- Weather and dust cover over the electronics of a camera drone, and its visible face. 600 a year.
- Datum: centre of the frame's top plate, z = 0 on its upper face, nose toward -y, mm.
- Four posts, 6 across and 45 high, tapped M2.5: (±43, -82), (±35, 91).
- Under it: a board 84 x 122 about the centre; a controller 40 x 55 at (0, -15), up to 43 high; a receiver 26 x 38 at (0, 37), up to 39 high.
- A 6 mm mast rises at (52.5, 13). A plug of 4.2 x 8.8 must pass beside it, on the outer side. The mast's GPS head, 50 across, goes on after the cover and comes off before it.
- Arms swing below z = -2; propellers sweep 200 about (±283, ±283).
- It comes off for service from above. Load: airflow and handling. Sun, up to 40 °C.

A thin shell about 270 mm long at 600 a year suits vacuum forming: one tool, and no large injection mould. The sheet is ABS with a cap layer of ASA on its outer face, as plain ABS turns brittle in the sun. It is 1.5 mm thick in all, and draws down to about 1.1, and to 0.8 in the band round the rim.

The shell is some 217 mm wide and 70 high, and its rim stops just above the plate, clear of the folding arms. The plate is only 194 wide and ends at y = -97, so the shell is open from below outside its edge, by up to 11 mm at the sides and nearly 40 at the nose. It keeps off rain from above, but not dust that the rotors whirl up. The board's designer is therefore asked for a coat of acrylic lacquer, about 0.05 mm thick, on both faces, put on after the last soldering with the sockets masked. It narrows toward nose and tail, well outside the propellers' circles.

Sheet this thin needs its shape for stiffness. An upright band, 6 mm high with slight draft, runs round the rim, and two ribs 2.5 mm high run lengthwise. Raised brows, sunk eyes and a central fin give it its face.

Over each post the skin dips into a cone with a flat floor 6 mm across, so it rests on the post and the screw head seats square. These holes are 2.9 mm. The mast's hole is 13 mm across and set 3 mm outward, which leaves the room beside the mast for the plug. Once the plug is through, about 1 cm² of the hole is left, by which rain could run in along the lead to the board. So a slit plug of closed-cell EPDM foam is pushed in round mast and lead. It is 14 mm across, to grip in the hole, and 20 long, as the skin falls some 8 mm from one side of the hole to the other. Its bore for the mast is 3 mm off centre, with a notch for the lead, and the slit is on the thin side. It is pulled out before the cover comes off.

The model below is of the shell alone, without the foam plug.

The part in build123d (millimetres):

```python
"""Canopy. z = 0 is its rim, 0.5 above the upper face of the top plate; x and y are the brief's. ARM_Z, UPPER_Z, TOP_Z and RIM_Z are heights above the ground."""

import functools
import math
from bisect import bisect
from build123d import *

M25_CLEAR = 2.9
ARM_Z, PLATE_T, PLATE_GAP = 304, 2, 22
UPPER_Z = ARM_Z + PLATE_GAP / 2
TOP_Z = UPPER_Z + PLATE_T
RIM_Z, CANOPY_WALL, SKIRT = 317.5, 1.1, 8  # the wall is of 1.5 mm ABS sheet with an ASA cap outside, drawn down
CANOPY_ROWS = [
    (-139, 33, -5, 3.5, 13, 31, 0, 0),
    (-136, 36, 13, 3.2, 14, 30, 0, 0),
    (-130, 46, 21, 2.6, 17, 36, 0, -16),
    (-119, 61, 29, 2.4, 21, 43, 1, -8),
    (-103, 75, 38, 2.3, 27, 51, 2, 5),
    (-85, 88, 46, 2.2, 32, 58, 3, 17),
    (-65, 98, 52, 2.1, 35, 63, 4, 25),
    (-43, 105, 57, 2.05, 36, 65, 5, 29),
    (-20, 108, 61, 1.95, 36, 66, 7, 30),
    (4, 108, 63, 1.9, 35, 65, 9, 30),
    (28, 106, 63, 1.85, 33, 63, 10, 27),
    (52, 101, 61, 1.8, 31, 60, 9, 23),
    (74, 95, 53, 1.8, 28, 54, 7, 16),
    (94, 82, 44, 2.0, 24, 47, 4, 4),
    (110, 64, 33, 2.3, 20, 40, 2, -8),
    (120, 46, 22, 2.6, 17, 35, 0, 0),
    (126, 36, 12, 3.2, 14, 30, 0, 0),
    (129, 33, -5, 3.5, 13, 31, 0, 0),
]
RIB_H, RIB_FLANK, SWELL_HALF, HUMP_H = 2.5, 2.5, 24, 2.5
BAND_H, BAND_DRAFT, BAND_SHOULDER, BAND_END_X, NOSE_Y, NOSE_HALF = 6, 0.3, (8, 5), 33, -137, 13  # the upright band round the rim, and the flat between the ribs at the nose
FIN, KEEL = ((0, -17, 54.5), 14, 53, 7), ((0, -36, 60.7), 6, 30, 13)  # centre, radius, half length, tilt
PLINTH = 1.5, 2.5, [(y, -half, half) for y, half in ((-73, 2), (-66, 8), (-52, 12), (-30, 14), (-8, 14), (15, 13), (35, 9), (45, 2))]
EYE = -1.5, 4, [(-108, 55, 57), (-98, 59, 65), (-86, 65, 73), (-71, 74, 81), (-56, 83, 87), (-43, 90, 91)]
BROW = 1.5, 4, [(-60, 70, 71), (-48, 75, 78), (-30, 83, 87), (-5, 91, 94), (15, 93, 94)]
CANOPY_POSTS = [(side * x, y) for x, y in ((43, -82), (35, 91)) for side in (1, -1)]
CANOPY_POST_L = 45
DIMPLE_D = 6
MAST_AT = (52.5, 13)
MAST_HOLE = 13  # closed round mast and lead by a slit foam plug, 14 across
MAST_HOLE_X = 3
UP = (Align.CENTER, Align.CENTER, Align.MIN)


def outline(points, radius=0, plane=Plane.XY):
    """A closed outline through points, with rounded corners."""
    with BuildSketch(plane) as sketch:
        with BuildLine():
            Polyline(*points, close=True)
        make_face()
        if radius:
            fillet(sketch.vertices(), radius)
    return sketch.sketch


def mirrored(points):
    """An outline's right half, and its mirror image."""
    return [*points, *((-x, y) for x, y in reversed(points))]


def smooth(points):
    return Edge.make_spline(points, parameters=list(range(len(points))))


def between(rows, t):
    """The row at t, on smooth curves through the given rows."""
    k = min(max(bisect([row[0] for row in rows], t) - 1, 0), len(rows) - 2)
    def slope(j, i):
        p, q = ((rows[n + 1][i] - rows[n][i]) / (rows[n + 1][0] - rows[n][0]) for n in (max(j - 1, 0), min(j, len(rows) - 2)))
        return 2 * p * q / (p + q) if p * q > 0 else 0
    h = rows[k + 1][0] - rows[k][0]
    s = (t - rows[k][0]) / h
    return [(1 + 2 * s) * (1 - s) ** 2 * a + s * (1 - s) ** 2 * h * slope(k, i) + s * s * (3 - 2 * s) * b + s * s * (s - 1) * h * slope(k + 1, i) for i, (a, b) in enumerate(zip(rows[k], rows[k + 1]))]


def ramp(t):
    """A soft step from 0 to 1."""
    t = min(max(t, 0), 1)
    return t * t * (3 - 2 * t)


@functools.cache
def canopy_row(station):
    """The row at a station, which counts the rows from the nose."""
    return between([(k, *row) for k, row in enumerate(CANOPY_ROWS)], station)[1:]


def canopy_point(station, angle):
    """The skin without its ribs; the angle runs from 0 on the crown to 90 below the rim."""
    y, half, crown, full, inner, outer, swell, hump = canopy_row(station)
    sin, cos = abs(math.sin(math.radians(angle))), abs(math.cos(math.radians(angle)))
    r = (sin ** full + cos ** full) ** (-1 / full)
    x, z = half * r * sin, (crown + SKIRT) * r * cos - SKIRT
    rise = swell * ramp((SWELL_HALF - abs(x - (inner + outer) / 2)) / (SWELL_HALF - 4)) + HUMP_H * ramp((hump - x) / 8)
    z += rise * ramp(z / 15)
    return Vector(math.copysign(x, angle), y, z)


def canopy_angle(station, x):
    _, half, _, full, *_ = canopy_row(station)
    return math.degrees(math.atan2(x / half, (1 - abs(x / half) ** full) ** (1 / full)))


def canopy_strip(station, x0, x1, count, lift, spread=0):
    """Points across the skin from x0 to x1, or on to the rim, lifted off it."""
    points, first, last = [], canopy_angle(station, x0) - spread, canopy_angle(station, x1) + spread if x1 else 89
    for angle in (first + (last - first) * k / count for k in range(count + 1)):
        normal = (canopy_point(station, angle + 1) - canopy_point(station, angle - 1)).cross(canopy_point(station + 0.1, angle) - canopy_point(station - 0.1, angle))
        points.append(canopy_point(station, angle) + normal.normalized() * lift)
    return points


def canopy_section(station, wall):
    """The outline across the canopy at a station, or that of the room inside its wall: side, rib, crown, rib, side."""
    _, _, _, _, inner, outer, _, _ = canopy_row(station)
    def strip(x0, x1, count, lift=0):
        points = canopy_strip(station, x0, x1, count, lift - wall)
        return [Vector(p.X, points[0].Y, p.Z) for p in points] if station in (0, len(CANOPY_ROWS) - 1) else points
    def flipped(points):
        return [Vector(-p.X, p.Y, p.Z) for p in reversed(points)]
    shift = 0.4 * wall
    crown, rib, side = strip(0, inner + shift, 8), strip(inner + RIB_FLANK + shift, outer - RIB_FLANK - shift, 5, RIB_H), strip(outer - shift, None, 16)
    strips = [flipped(side), flipped(rib), flipped(crown[1:]) + crown, rib, side]
    return Wire([edge for points, following in zip(strips, strips[1:] + strips[:1]) for edge in (smooth(points), Edge.make_line(points[-1], following[0]))])


def canopy_panel(panel, wall):
    """A slab that follows the skin, with sloping flanks: it is added for a raised panel, and taken away for a sunk one."""
    height, spread, rows = panel
    inset, sections = math.copysign(wall, height), []
    start, end = rows[0][0] + inset, rows[-1][0] - inset
    for k in range(11):
        y, x0, x1 = between(rows, start + (end - start) * (1 - math.cos(math.pi * k / 10)) / 2)
        station = between([(row[0], n) for n, row in enumerate(CANOPY_ROWS)], y)[1]
        full = 0.3 + 0.7 * math.sin(math.pi * k / 10)  # it runs out toward its ends
        face = canopy_strip(station, x0, x1, 4, full * height - wall, -0.15 * inset)
        back = canopy_strip(station, x0, x1, 4, -0.7 * height - wall, spread * (full + 0.7) / 1.7 - 0.15 * inset)
        face, back = ([Vector(p.X, y, p.Z) for p in points] if k in (0, 10) else points for points in (face, back[::-1]))
        sections.append(Wire([smooth(face), Edge.make_line(face[-1], back[0]), smooth(back), Edge.make_line(back[-1], face[0])]))
    return Solid.make_loft(sections)


def canopy_band(wall):
    """The upright band round the rim, with a shoulder that runs into the skin."""
    nose, tail = CANOPY_ROWS[0][0], CANOPY_ROWS[-1][0]
    side = [(BAND_END_X, nose + 1.5), *((half + 0.5, y) for y, half, *_ in CANOPY_ROWS[2:-2]), (BAND_END_X, tail - 1.5)]
    rim = Edge.make_spline([Vector(p) for p in [(0, nose - 0.5), *side, (0, tail + 0.5), *mirrored(side)[len(side):]]], periodic=True)
    def ring(inset, z):
        return Wire([Edge.make_spline([rim @ (k / 48) + (rim % (k / 48)).rotate(Axis.Z, 90) * inset + (0, 0, z) for k in range(48)], periodic=True, parameters=list(range(49)))])
    thin, top = 0.75 * wall, BAND_H - 0.45 * wall  # the sheet is drawn thinner here
    return Solid.make_loft([ring(thin - 3 * wall * BAND_DRAFT / BAND_H, -3 * wall), ring(thin + BAND_DRAFT, top), ring(thin + BAND_SHOULDER[0], top + BAND_SHOULDER[1])], ruled=True)


@functools.cache
def canopy_body(wall=0):
    """The canopy's solid shape, or the room inside its wall: band, nose flat, eyes and brows, the fin on its plinth, and a flat-bottomed dimple over each post."""
    eye, brow = canopy_panel(EYE, wall), canopy_panel(BROW, wall)
    with BuildPart() as part:
        add(Solid.make_loft([canopy_section(k / 3, wall) for k in range(3 * len(CANOPY_ROWS) - 2)]))
        split(bisect_by=Plane.XY.offset(-3 * wall))
        add(canopy_band(wall))
        extrude(outline(mirrored([(NOSE_HALF + 0.4 * wall + 7, NOSE_Y + wall - 7), (NOSE_HALF + 0.4 * wall, NOSE_Y + wall)]), plane=Plane.XY.offset(-SKIRT)), 40, dir=(0, 0.05, 1), mode=Mode.SUBTRACT)
        add([canopy_panel(PLINTH, wall), brow, brow.mirror(Plane.YZ)])
        add([eye, eye.mirror(Plane.YZ)], mode=Mode.SUBTRACT)
        for centre, r, half, tilt in (FIN, KEEL):
            plane = Plane(centre, x_dir=Vector(0, 1, 0).rotate(Axis.X, tilt), z_dir=(1, 0, 0))
            with BuildSketch(plane):
                Ellipse(half - wall, r - wall)
                split(bisect_by=Plane.XZ)
            revolve(axis=Axis(plane.origin, plane.x_dir))
        with Locations(*((x, y, TOP_Z + CANOPY_POST_L + CANOPY_WALL - RIM_Z - wall) for x, y in CANOPY_POSTS)):
            Cone(DIMPLE_D / 2 + 0.5 * wall, DIMPLE_D / 2 + 0.5 * wall + 8, 12, align=UP, mode=Mode.SUBTRACT)
    return part.part


with BuildPart() as part:
    add(canopy_body())
    add(canopy_body(CANOPY_WALL), mode=Mode.SUBTRACT)
    with Locations(*CANOPY_POSTS):
        Hole(M25_CLEAR / 2, 100)
    with Locations((MAST_AT[0] + MAST_HOLE_X, MAST_AT[1])):
        Hole(MAST_HOLE / 2, 100)

result = part.part
```
